- Rear wall of a power supply case, 73.5 wide and 40 high. Datum: x from the centreline, z from the underside, depths from the outer face.
- Fan inside: 40 mm frame centred at x 14.5, z 20, bore 38, screw holes on a 32 square. Between depths 5 and 19.3 the frame narrows to a 43 round with flats 39.4 apart.
- C14 inlet: snaps into a 20 x 27.5 opening at x -18, z 23, in 0.8 sheet.
- Handle: pivots at z 20, 5.5 behind the outer face, on faces 35.2 apart about x 14.5. It pulls straight out with 100 N.
- Latch leaf: 14 high about z 20, passes through at x -35.95 and must stop when its inner face reaches x -30.5.
- Status lamp: 3 mm, at x -31.8, z 5.
- A cord tie up to 1.4 thick needs an anchor below the inlet.
- Joins the case wall (inner face x -35.95; rivet holes at depth 5, z 8 and 32), the floor (top z 0.8; rivet hole at depth 5, x -8.5) and the cover's side (inner face x 35.95; screw hole at depth 12.5, z 34.5). Up to z 7.5, a lip of the floor lines the cover's side.
- 100,000 a year.

Everything here can be pierced or bent from one sheet, so the panel is 0.8 galvanised steel from a progressive die. That thickness also suits the inlet's snaps.

The handle's ears are bent out of metal that the fan opening would waste. Each is 8 wide with a 3.2 hole, so half the pull gives 50 / (4.8 x 0.8) = 13 MPa beside the hole. The bend takes more: the pull runs 1.1 to the side of where it starts, which gives 50 x 1.1 / (8 x 0.8² / 6) = 64 MPa, still low for steel. The inner ear hangs on a web less than 4 wide between inlet and fan. A rib 22 high, folded 5 deep along the inlet opening, stiffens it.

The latch works in a notch 15 high, whose edge at x -30.5 is its stop. A bridge pressed outward leaves 1.5 mm for the cord tie.

Two tabs on the near side and one on the floor take rivets. The far flange has a drawn M3 collar, so the cover can be screwed on last. Reliefs beside the ears and the rib keep their bends from tearing.

The part in FreeCAD (millimetres):

```python
"""Inlet panel. x and z are the brief's; y runs outward, and the outer face is at y = L = 265."""

import math

import FreeCAD as App
import Part
from FreeCAD import Vector

W, H, L = 73.5, 40, 265
T, R = 0.8, 0.7  # sheet, inner bend radius
X, BEND, END = W / 2, R + T, L - T  # side faces, outer bend radius, inside of the inlet panel
PANEL_SCREW = (252.5, 34.5)
PANEL_RIVETS = [(260, 8), (260, 32)]
COLLAR_H = 1  # drawn and tapped M3
FAN_SINK = (4.2, 6.2, 120)
FAN = 40
FAN_HOLES = 32
FAN_BORE = 38
FAN_X, FAN_Z = 14.5, H / 2
WAIST_W = 24
FAN_CORNERS = [(x * FAN_HOLES / 2, z * FAN_HOLES / 2) for x in (-1, 1) for z in (-1, 1)]
INLET_X, INLET_Z, INLET_CUT = -18, 23, (20, 27.5)
PANEL_TABS, TAB_Y = [(3, 12), (28, 37)], 256
SIDE_FLANGE, SIDE_Y = (8.5, 38), 247
RIB_H, RIB_Y = 22, 260
FLOOR_RIVET, FLOOR_TAB_W, TAB_HOLE = (-8.5, 260), 5.5, 3.3
SILL = 4  # under the fan opening
STOP_X, STOP_H = -30.5, 15  # notch that the latch works in
LED_AT, LED_HOLE = (-31.8, 5), 3.1
TIE_X, TIE_Z, TIE = -19.5, 3.2, (13, 2, 2.3)  # bridge for a cord tie up to 1.4 thick: long, wide, high
PIVOT_Y = 270.5
PIVOT_HOLE = 3.2
EAR_X = 17.6
EAR_W = 8
LATCH_Z = H / 2

ALONG_X, ALONG_Y = Vector(1, 0, 0), Vector(0, 1, 0)


def block(xs, ys, zs):
    """A box between three pairs of coordinates."""
    size = [b - a for a, b in (xs, ys, zs)]
    return Part.makeBox(*size, Vector(xs[0], ys[0], zs[0]))


def about(middle, size):
    return middle - size / 2, middle + size / 2


def bent(start, corner, end, width):
    """A bent sheet, from the corners of its middle line, which runs halfway across its width."""
    start, corner, end = Vector(*start), Vector(*corner), Vector(*end)
    a, b = (start - corner).Length, (end - corner).Length
    u, v = (start - corner).normalize(), (end - corner).normalize()
    across = u.cross(v) * width

    def at(i, j):
        return corner + u * i + v * j - across * 0.5

    half, centre = T / 2, R + T / 2
    inner = centre - R * math.sqrt(0.5)
    outer = centre - (R + T) * math.sqrt(0.5)
    section = Part.Wire(
        [
            Part.LineSegment(at(a, half), at(centre, half)).toShape(),
            Part.Arc(at(centre, half), at(inner, inner), at(half, centre)).toShape(),
            Part.LineSegment(at(half, centre), at(half, b)).toShape(),
            Part.LineSegment(at(half, b), at(-half, b)).toShape(),
            Part.LineSegment(at(-half, b), at(-half, centre)).toShape(),
            Part.Arc(at(-half, centre), at(outer, outer), at(centre, -half)).toShape(),
            Part.LineSegment(at(centre, -half), at(a, -half)).toShape(),
            Part.LineSegment(at(a, -half), at(a, half)).toShape(),
        ]
    )
    return Part.Face(section).extrude(across)


edge, y, cut_x = X - T - BEND, L - T / 2, INLET_X + INLET_CUT[0] / 2
panel = block((-edge, edge), (END, L), (0, H))
for side, reach, spans in ((-1, TAB_Y, PANEL_TABS), (1, SIDE_Y, [SIDE_FLANGE])):
    for low, high in spans:
        z = (low + high) / 2
        flange = bent(
            (side * (edge - 1), y, z),
            (side * (X - 1.5 * T), y, z),
            (side * (X - 1.5 * T), reach, z),
            high - low,
        )
        panel = panel.fuse(flange)

fan_opening = Part.makeCylinder(FAN_BORE / 2, T, Vector(FAN_X, END, FAN_Z), ALONG_Y)
# reliefs of the ears
fan_opening = fan_opening.fuse(
    block(about(FAN_X, 2 * (EAR_X + R + T / 2)), (END, L), about(FAN_Z, EAR_W + 2))
)
fan_opening = fan_opening.fuse(block(about(FAN_X, WAIST_W), (END, L), (FAN_Z, FAN_Z + FAN / 2)))
fan_opening = fan_opening.cut(block(about(FAN_X, FAN), (END, L), (0, SILL)))
panel = panel.cut(fan_opening)
panel = panel.cut(block(about(INLET_X, INLET_CUT[0]), (END, L), about(INLET_Z, INLET_CUT[1])))
# reliefs of the rib
panel = panel.cut(block(about(cut_x, 2 * (BEND + T / 2)), (END, L), about(INLET_Z, RIB_H + 2)))
for dx, dz in FAN_CORNERS:
    fan_screw = Part.makeCylinder(
        FAN_SINK[0] / 2, T, Vector(FAN_X + dx, END, FAN_Z + dz), ALONG_Y
    )
    panel = panel.cut(fan_screw)
led = Part.makeCylinder(LED_HOLE / 2, T, Vector(LED_AT[0], END, LED_AT[1]), ALONG_Y)
panel = panel.cut(led)
panel = panel.cut(block((-edge, STOP_X), (END, L), about(LATCH_Z, STOP_H)))
panel = panel.cut(
    block(about(FLOOR_RIVET[0], FLOOR_TAB_W + 2), (END, L), (0, T + BEND + T / 2))
)

# tab on the floor
floor_tab = bent(
    (FLOOR_RIVET[0], y, 2 * BEND),
    (FLOOR_RIVET[0], y, 1.5 * T),
    (FLOOR_RIVET[0], TAB_Y, 1.5 * T),
    FLOOR_TAB_W,
)

# rib between inlet and fan
rib = bent(
    (cut_x + BEND + 1, y, INLET_Z),
    (cut_x + T / 2, y, INLET_Z),
    (cut_x + T / 2, RIB_Y, INLET_Z),
    RIB_H,
)
panel = panel.fuse(floor_tab).fuse(rib)

for side in (-1, 1):  # ears of the handle
    x = FAN_X + side * (EAR_X - T / 2)
    ear = bent(
        (x + side * (BEND + 1), y, FAN_Z),
        (x, y, FAN_Z),
        (x, PIVOT_Y, FAN_Z),
        EAR_W,
    )
    ear_end = Part.makeCylinder(EAR_W / 2, T, Vector(x - T / 2, PIVOT_Y, FAN_Z), ALONG_X)
    pivot_hole = Part.makeCylinder(PIVOT_HOLE / 2, 2 * T, Vector(x - T, PIVOT_Y, FAN_Z), ALONG_X)
    panel = panel.fuse(ear).fuse(ear_end).cut(pivot_hole)

# bridge for the cord tie
low = TIE_Z - TIE[1] / 2
outline = Part.makePolygon(
    [
        Vector(TIE_X - TIE[0] / 2, L, low),
        Vector(TIE_X + TIE[0] / 2, L, low),
        Vector(TIE_X + TIE[0] / 2 - TIE[2], L + TIE[2], low),
        Vector(TIE_X - TIE[0] / 2 + TIE[2], L + TIE[2], low),
        Vector(TIE_X - TIE[0] / 2, L, low),
    ]
)
bridge = Part.Face(outline).extrude(Vector(0, 0, TIE[1]))
panel = panel.fuse(bridge).cut(bridge.translated(Vector(0, -T, 0)))

for rivet_y, rivet_z in PANEL_RIVETS:
    side_rivet = Part.makeCylinder(TAB_HOLE / 2, T, Vector(-X + T, rivet_y, rivet_z), ALONG_X)
    panel = panel.cut(side_rivet)
floor_rivet = Part.makeCylinder(TAB_HOLE / 2, T, Vector(*FLOOR_RIVET, T))
panel = panel.cut(floor_rivet)

# Tapped M3 collar, drawn inward from the sheet's outer face.
screw = Vector(X - T, *PANEL_SCREW)
collar = Part.makeCylinder((3 + T) / 2, T + COLLAR_H, screw, -ALONG_X)
thread = Part.makeCylinder(1.5, T + COLLAR_H, screw, -ALONG_X)
panel = panel.fuse(collar).cut(thread)

result = panel.removeSplitter()
Part.show(result)
```
